Needed: the outer segment of a robot's thumb, between its last joint and a bought touch-sensing tip. 100 a year. Distances are from the joint's axis, outward along the thumb.

- The joint is a 3 mm pin in a fork. Between the fork's inner cheek and a coupling link on the other side there is 9.5 mm of room, 4.75 mm each way from the middle. The fork's end is rounded to 8.5 mm about the joint, and its slot runs 9.5 mm back from it. The joint bends from straight to 90° toward the palm side.
- The link, 1.5 mm thick, bends the joint through a 2 mm pin, set 4.6 mm outward and 4.6 mm toward the palm side. The pin reaches 8 mm into this part.
- The tip is 16 x 17 mm, with corners rounded to 7 mm, and 22 long, with a socket 6.2 mm square and 8.2 deep. It starts 14 mm out and leans 25° toward the palm side.
- The tip's lead, 0.8 mm thick, must reach the joint beside the fork's inner cheek, which is recessed 1.2 mm for it.
- Force: 17 N across the tip's end. The link's line passes as near as 3.4 mm to the joint.

17 N at about 34 mm makes 0.58 N m at the joint. With the link only 3.4 mm away, it pulls with 0.58 / 0.0034 = 170 N. That force, not the fingertip's, sizes the part. A bare pin bears on 8 mm of the tongue: 170 / (2 × 8) = 10.6 MPa on average. But the link pulls beside the tongue, 5 mm from the middle of those 8, and tips the pin: at the hole's mouth it presses with 10.6 × (1 + 6 × 5 / 8) = 50 MPa. Sintered PA12 has a strength of about 48, so a hole for the bare pin gives way at full force. The hole is therefore 4.2 mm wide, and a steel bush is bonded in, 4 mm outside, 2 mm inside and 9 mm long. The PA12 then bears 170 / (4 × 9) × (1 + 6 × 5.5 / 9) = 22 MPa at the mouth. The hole leaves 1.1 mm of wall toward the palm. The link pulls that way only when the joint is bent to about 90°. It then passes 5.5 mm from the joint and pulls with 0.58 / 0.0055 = 105 N, which puts about 22 × 105 / 170 × 2.1 / 1.1 = 26 MPa of tension in that wall.

It is sintered from PA12 powder, because the slanted end, the peg and the lead's channel then need no extra set-up.

The tongue is 9 mm wide and rounded to 8.5 mm about the joint, with 0.25 mm of play to each side. Beyond it the body widens to 16 x 17 mm, flush with the tip at its two sides. Its end is cut at 25° and so 16 / cos 25° = 17.7 mm long: it stands 0.8 mm proud of the tip toward the palm and the back, and up to 1.8 mm at the corners, which are rounded to 4 mm only. A peg 6 mm square and 8 mm long leaves 0.1 mm all round for adhesive. A 2 mm hole beside the tongue takes the lead. The joint's hole is 3.25 mm, to turn freely.

The part in CadQuery (millimetres):

```python
"""Thumb phalanx. The joint's axis is y; the thumb points along -z, and its palm side faces -x."""

import math
import cadquery as cq

FINGER_R = 8.5
FINGER_HALF = 9
TONGUE_HALF = 4.5
FINGER_PLAY = 0.25
THUMB_PHALANX = 14
TIP_BEND = 25
TIP_PEG = (6, 6, 8)
LINK_ARM = 4.6
LINK_BUSH = 4  # outside of the steel bush that takes the link's pin
FINGER_PIN = 3
PRINT_BOND = 0.2  # glue gap round a bush in a printed hole
TIP_LEAD_WAY = 2


def finger_hole(d, x, z):
    return cq.Workplane("XZ").center(x, z).circle(d / 2).extrude(20, both=True)


def tip_place(length):
    return cq.Workplane("XY", origin=(0, 0, -length)).transformed(rotate=(0, TIP_BEND, 0))


length = THUMB_PHALANX

# body, cut off square to the bent tip
body = (
    cq.Workplane("XY", origin=(0, 0, -FINGER_R - 1))
    .rect(16, 2 * FINGER_HALF - 1)
    .extrude(-length)
    .edges("|Z")
    .fillet(4)
    .cut(tip_place(length).rect(60, 60).extrude(-30))
)

# tongue: straight flanks run from the foot's corners tangent to the round head
foot_x, foot_z = 7, -FINGER_R - 1.5
touch = math.atan2(foot_z, foot_x) + math.acos(FINGER_R / math.hypot(foot_x, foot_z))
touch_x, touch_z = FINGER_R * math.cos(touch), FINGER_R * math.sin(touch)
tongue = (
    cq.Workplane("XZ")
    .moveTo(-foot_x, foot_z)
    .lineTo(foot_x, foot_z)
    .lineTo(touch_x, touch_z)
    .threePointArc((0, FINGER_R), (-touch_x, touch_z))
    .close()
    .extrude(TONGUE_HALF, both=True)
)

peg = tip_place(length).rect(TIP_PEG[0], TIP_PEG[1]).extrude(-TIP_PEG[2])

lead_way = (
    cq.Workplane("XY", origin=(0, -TONGUE_HALF - TIP_LEAD_WAY / 2 - 0.1, -FINGER_R - 1))
    .circle(TIP_LEAD_WAY / 2)
    .extrude(-length)
)

result = (
    body.union(tongue)
    .union(peg)
    .cut(lead_way)
    .cut(finger_hole(FINGER_PIN + FINGER_PLAY, 0, 0))
    .cut(finger_hole(LINK_BUSH + PRINT_BOND, -LINK_ARM, -LINK_ARM))
)
```
